Covers a mower's controls from rain; opened by hand, one finger, and must stay open. Datum: ground under the rear axle's middle, x rearward, z up.

- Well edge, x/half-width/height: −281/0/221, −278/46/217, −247/64.5/218, −226/69/227, −184/78/239, −114/86/245, −50/85/240, 31/82/232, 60/46/234; the rear edge dips to 230 in the middle.
- Hinges: 5 mm pins at x −261 and −234, z 215, free from y ±33 to ±38.5. Each side's two pins stand on a loose block, which is put on the lid first and then snaps into the well's floor. Slots in that floor (z 203), 5.2 mm wide about y ±35.5, x −270 to −232, admit whatever turns there.
- Stop key: 43 × 96 mm about x 10.5; moves vertically, top z 255.
- Window: bonded flush, 1.3 mm thick, x −87 to −36, y ±46.
- Catch: steel screw head at x 44, y 26, top z 232; magnet 8 × 3 mm.

Controls reach z 228; stay below z 265. Sun and rain; 30,000 a year.

ASA stands the sun, and a crowned shell with 2.8 mm walls stays stiff over this length. At the sides and rear its edge follows the well with a gap of 2 to 3 mm and lies just above the deck. In front, where the crown swings down as the lid opens, the gap is about 10 mm and the edge lies up to 2 mm below the deck; rain that enters there falls ahead of the controls and drains through the slots in the well's floor.

Two lugs, 3.4 mm thick at the foot and 4 mm at the pin, turn on the front pins in 5.3 mm holes. Each has a tail that slopes at 35° and meets the rear pin when the lid has opened 90°. The lid's mass lies above the hinge as well as behind it, so when upright it has passed its centre and stays open.

The rear edge is arched over 88 mm. With the dip in the deck this leaves about 8 mm for a fingertip. A boss holds the magnet above the screw head, so there is no latch to work.

The key's opening is 1.2 mm larger all round. The window lies in a recess 1.35 mm deep, on a 3 mm ledge for the bond. The mould opens vertically, and two slides draw the lug holes.

The model, in FreeCAD:

```python
"""Lid."""

import math
import FreeCAD as App
import Part
from FreeCAD import Vector

SIDES = (-1, 1)
MAGNET_D, MAGNET_H, MAGNET_SEAT = 8, 3, 8.15
GRIP_ARCH = 3.5
GRIP_HALF = 44
LID_WALL = 2.8
LID_ROWS = [
    [(-278, 0, 204), (-278, 46, 204), (-271, 44, 217), (-266, 40, 226), (-265.5, 28, 227), (-265.3, 18, 227.3), (-265, 0, 227.8)],
    [(-246, 0, 204), (-247, 63, 204), (-246, 62, 218), (-244, 57, 229), (-244, 39, 235), (-244, 26, 238), (-244, 0, 240)],
    [(-222, 0, 204), (-225, 68, 204), (-225, 67, 227), (-224, 62, 237), (-223, 43, 247), (-223, 32, 249), (-223, 0, 251)],
    [(-206, 0, 204), (-203, 73, 204), (-203, 72, 234), (-203, 67, 243), (-205, 47, 251), (-207, 36, 245.5), (-208, 0, 245.5)],
    [(-165, 0, 204), (-165, 80, 204), (-165, 79, 241), (-165, 74, 249), (-165, 53, 254.5), (-165, 44, 250), (-165, 0, 251)],
    [(-120, 0, 204), (-114, 85, 204), (-114, 84, 245), (-114, 79, 252), (-124, 53, 255), (-124, 44, 255), (-124, 0, 256.5)],
    [(-50, 0, 204), (-50, 84, 204), (-50, 83, 240), (-50, 78, 248), (-50, 53, 250.5), (-50, 36, 251.5), (-50, 0, 252.5)],
    [(31, 0, 204), (31, 81, 204), (31, 80, 232), (31, 74, 242), (31, 53, 243.5), (31, 36, 244.5), (31, 0, 245)],
    [(77.5, 0, 204), (77.5, 48, 204), (58, 45, 233), (52, 41, 242), (51.7, 28, 242.5), (51.5, 18, 242.8), (51.3, 0, 243)],
]
LID_BLENDS = ([0, 0, 0, 2.5, 2.5, 2.5, 16], [0, 3, 5, 5, 18, 18, 30, 4, 0])
LID_EDGE = [(-300, 218.3), (-246, 218.3), (-225, 227.3), (-184, 239.3), (-114, 245.3), (-50, 240.3), (31, 232.3), (58, 234.3), (100, 234.3)]
WINDOW, WINDOW_T, WINDOW_LAP = (-87, -36, 46), 1.3, 3
HINGE_X, HINGE_Z, HINGE_PIN, LID_OPEN = -261, 215, 5, 90  # the open lid stands past its centre
HINGE_SPAN = 27
LUG_Y, LUG_T, LUG_FRONT, LUG_TAIL, LUG_SLOPE = 35.5, 3.4, 7.5, 28, 35
CATCH_AT, CATCH_Z = (44, 26), 232
KEY_X = 10.5
KEY_LENGTH = 43
KEY_WIDTH = 96
DRAFT = math.tan(math.radians(1))


def both_sides(half):
    """A loop from its half: the first and last point lie on the middle plane."""
    return [*half, *((p[0], -p[1], *p[2:]) if isinstance(p, tuple) else p for p in half[-2:0:-1])]


def blended(points, blends, closed):
    """Each corner of a polygon as the three poles of its blend, and the poles of every span."""
    poles, spans, n = [], [], len(points)
    for i, (p, size) in enumerate(zip(points, blends)):
        if poles:
            spans.append([len(poles) - 1, len(poles)])
        if size:
            a, b = (p + (q - p) * min(size / (q - p).Length, 0.45) for q in (points[i - 1], points[(i + 1) % n]))
            spans.append([len(poles), len(poles) + 1, len(poles) + 2])
            poles += [a, p, b]
        else:
            poles.append(p)
    if closed:
        spans.append([len(poles) - 1, 0])
    return poles, spans


def inset(net, depth):
    """The net moved inward by a wall's thickness. Its first and last loop stay flat."""
    n, moved = len(net[0]), []
    middle = sum((p for loop in net for p in loop), Vector()) * (1 / (n * len(net)))
    swept = sum((net[k][i] - middle).dot((net[k][(i + 1) % n] - net[k][i]).cross(net[k + 1][i] - net[k][i])) for k in range(len(net) - 1) for i in range(n))
    inward = -math.copysign(1, swept)
    for k, loop in enumerate(net):
        moved.append([])
        at_end = k in (0, len(net) - 1)
        if at_end:
            cap = sum((loop[j - 1].cross(loop[j]) for j in range(n)), Vector()).normalize() * (inward if k else -inward)
        for i, p in enumerate(loop):
            along = [p - loop[i - 1], loop[(i + 1) % n] - p]
            across = []
            if k > 0:
                across.append(p - net[k - 1][i])
            if k + 1 < len(net):
                across.append(net[k + 1][i] - p)
            normals = [a.cross(b).normalize() * inward for a in along for b in across]
            if at_end:
                normals += [cap, cap]
            x, y, z = (sum((m * m.dot(e) for m in normals), e * 0.03) for e in (Vector(1, 0, 0), Vector(0, 1, 0), Vector(0, 0, 1)))
            b = sum(normals, Vector()) * depth
            step = (y.cross(z) * b.x + z.cross(x) * b.y + x.cross(y) * b.z) * (1 / x.dot(y.cross(z)))
            if at_end:
                step = step + cap * (depth - step.dot(cap))
            moved[-1].append(p + step)
    return moved


def bezier_edge(poles):
    curve = Part.BezierCurve()
    curve.setPoles(poles)
    return curve.toShape()


def bezier_face(poles):
    surface = Part.BezierSurface()
    surface.increase(len(poles) - 1, len(poles[0]) - 1)
    for i, row in enumerate(poles, 1):
        for j, p in enumerate(row, 1):
            surface.setPole(i, j, p)
    return surface.toShape()


def skin(net, round_blends, cross_blends, depth=0):
    """A sculpted solid: a loft through the loops of a net, with every crease blended and both ends flat."""
    net = [[Vector(*p) for p in loop] for loop in net]
    for k in (0, -1):
        normal = sum((net[k][j - 1].cross(p) for j, p in enumerate(net[k])), Vector()).normalize()
        level = sum(p.dot(normal) for p in net[k]) / len(net[k])
        net[k] = [p + normal * (level - p.dot(normal)) for p in net[k]]
    loops = [blended(loop, round_blends, True) for loop in (inset(net, depth) if depth else net)]
    columns = [blended([poles[i] for poles, _ in loops], cross_blends, False) for i in range(len(loops[0][0]))]
    faces = [bezier_face([[columns[i][0][j] for j in up] for i in span]) for span in loops[0][1] for up in columns[0][1]]
    for poles, spans in (loops[0], loops[-1]):
        faces.append(Part.Face(Part.Wire([bezier_edge([poles[i] for i in span]) for span in spans])))
    shell = Part.makeCompound(faces)
    shell.sewShape()
    return Part.Solid(shell.Shells[0])


def outline(points, blends):
    """A closed flat outline with blended corners."""
    poles, spans = blended(points, blends, True)
    edges = []
    for span in spans:
        ends = [poles[i] for i in span]
        edges.append(bezier_edge(ends) if len(ends) == 3 else Part.makeLine(*ends))
    return Part.Face(Part.Wire(edges))


def across(points, y0, y1, blends):
    """An outline in x and z, extruded from y0 to y1."""
    return outline([Vector(x, y0, z) for x, z in points], blends).extrude(Vector(0, y1 - y0, 0))


def oblong(x0, x1, half, radius, z0, z1, out=0):
    """A block with round upright corners, grown by out."""
    box = Part.makeBox(x1 - x0 + 2 * out, 2 * (half + out), z1 - z0, Vector(x0 - out, -half - out, z0))
    upright = [e for e in box.Edges if e.BoundBox.ZLength > z1 - z0 - 0.01]
    return box.makeFillet(max(radius + out, 0.3), upright)


def boss(x, y, root, tip, d, draft=DRAFT * 0.7):
    """A drafted post, d across at its tip."""
    height = abs(tip - root)
    return Part.makeCone(d / 2 + draft * height, d / 2, height, Vector(x, y, root), Vector(0, 0, math.copysign(1, tip - root)))


def rib(x0, x1, y, root, tip, t=1.6, draft=DRAFT * 0.6):
    """A drafted rib along x, t thick at its tip."""
    thin = t / 2
    thick = thin + draft * abs(root - tip)
    points = [Vector(x0, y - thin, tip), Vector(x0, y + thin, tip), Vector(x0, y + thick, root), Vector(x0, y - thick, root)]
    return Part.Face(Part.makePolygon(points + points[:1])).extrude(Vector(x1 - x0, 0, 0))


def polar(r, degrees):
    return r * math.cos(math.radians(degrees)), r * math.sin(math.radians(degrees))


def lid_body(depth=0):
    return skin([both_sides(row) for row in LID_ROWS], both_sides(LID_BLENDS[0]), LID_BLENDS[1], depth)


def under_lid(more=0):
    x, z = LID_EDGE[-1][0], LID_EDGE[-1][1] + more
    ends = [Vector(x, s * GRIP_HALF, z - 0.5) for s in SIDES]
    arch = Part.Arc(ends[0], Vector(x, 0, z + GRIP_ARCH), ends[1]).toShape()
    grip = Part.Face(Part.Wire([arch, Part.makeLine(ends[1], ends[0])]))
    points = [(px, pz + more) for px, pz in LID_EDGE] + [(x, 150), (LID_EDGE[0][0], 150)]
    edge = across(points, -140, 140, [0, 3, 9, 18, 28, 28, 4, 0, 0, 0, 0])
    return edge.fuse(grip.extrude(Vector(CATCH_AT[0] + 6 - x, 0, 0))).removeSplitter()


def lid_lug(side):
    """A hinge lug. The sloping edge of its tail meets the hinge's second pin when the lid is open."""
    meets = Vector(*polar(HINGE_SPAN, -LID_OPEN)) - Vector(*polar(HINGE_PIN / 2, -LUG_SLOPE))

    def edge(z):
        return meets.x + (z - meets.y) * math.tan(math.radians(LUG_SLOPE)), z

    shape = [(HINGE_X + x, HINGE_Z + z) for x, z in [(-LUG_FRONT, 26), (edge(0)[0] + 2, 26), edge(0), edge(-LUG_TAIL), (0.5 - LUG_FRONT, -LUG_TAIL)]]
    y = side * LUG_Y
    lug = across(shape, y - 3, y + 3, [0, 0, 5, 1, 1])
    return lug.common(rib(HINGE_X - 20, HINGE_X + 20, y, HINGE_Z + 27, HINGE_Z - LUG_TAIL - 1, LUG_T))


# the lugs and the catch end in the middle of the lid's wall
mid_wall = lid_body(LID_WALL / 2)
lug_room = mid_wall.fuse(under_lid(-3))
lugs = [lid_lug(s).common(lug_room) for s in SIDES]

catch = boss(*CATCH_AT, 250, CATCH_Z, MAGNET_D + 3.4)
catch = catch.cut(Part.makeCylinder(MAGNET_SEAT / 2, MAGNET_H, Vector(*CATCH_AT, CATCH_Z)))
catch = catch.cut(boss(*CATCH_AT, CATCH_Z, 251, MAGNET_D - 1.8))

lid = lid_body().cut(under_lid())
lid = lid.cut(lid_body(LID_WALL))
lid = lid.fuse([*lugs, catch.common(mid_wall)]).removeSplitter()

window_seat = oblong(*WINDOW, 3, 240, 265, 0.2).cut(lid_body(WINDOW_T + 0.05))
lid = lid.cut(window_seat)
lid = lid.cut(oblong(*WINDOW, 3, 240, 265, -WINDOW_LAP))
lid = lid.cut(oblong(KEY_X - KEY_LENGTH / 2, KEY_X + KEY_LENGTH / 2, KEY_WIDTH / 2, 4, 236, 260, 1.2))
lid = lid.cut(Part.makeCylinder((HINGE_PIN + 0.3) / 2, 80, Vector(HINGE_X, -40, HINGE_Z), Vector(0, 1, 0)))

result = lid
Part.show(result)
```
